The turning scale ring of a pocket compass must stay down on its ledge, in mesh with its pinion, however the case is held or jolted. This spring lies between the ring's top face and a fixed index ring 0.6 mm above it; measured from their common axis, the index ring covers everything outside radius 30.4, the wall is at 31.55, and the scale's marks, which must stay visible, end at 29.1. It has to press with at least 3 N all round, let the ring turn beneath it, and not disturb the needle. Plan for 4,000 a year.

There is 0.6 mm of height and 1.15 mm of width, which rules out coil springs. A single wavy ring fits. I use spring-hard phosphor bronze strip, which is non-magnetic, 0.35 mm thick and 1 mm wide, between radii 30.4 and 31.4. When centred it is hidden under the index ring and 0.15 mm clear of the wall. Only the wall centres it, so it can drift about that far and show a sliver at one side, still over 1 mm from the marks.

Six waves give twelve places of contact, six on each face, so the pressure is even. The free height is 1 mm, and fitting takes up 0.4 mm of it. I estimate 4 N from that, to be confirmed on the first pieces.

The ring is laser cut flat and pressed between two dies. The waves are even ramps, each 30° of the ring long, that meet in creases, because smooth waves this shallow would spring back nearly flat in hard strip; a crease takes a set.

The part in FreeCAD (millimetres):

```python
"""Ring spring. Lies between the index ring and the scale ring, and is drawn at its free height; the hard strip takes its set at the creases."""

import FreeCAD as App
import Part
from FreeCAD import Vector

RING_SPRING_R, RING_SPRING_T, RING_WAVES = (30.4, 31.4), 0.35, 6  # presses the ring on its ledge with 4 N
WAVE_FREE = 1  # free height
wave = WAVE_FREE - RING_SPRING_T
t = RING_SPRING_T

rims = [
    Part.makeHelix(2 * RING_WAVES * wave, wave, r).translated(Vector(0, 0, -(wave + t) / 2)).Edges[0]
    for r in RING_SPRING_R
]
ramp = Part.makeRuledSurface(*rims).extrude(Vector(0, 0, t))
crease = ramp.fuse(ramp.mirror(Vector(0, 0, 0), Vector(0, 1, 0)))

creases = [
    crease.rotated(Vector(0, 0, 0), Vector(0, 0, 1), (2 * i + 1) * 180 / RING_WAVES)
    for i in range(RING_WAVES)
]
ring = creases[0].multiFuse(creases[1:])

result = ring
Part.show(result)
```
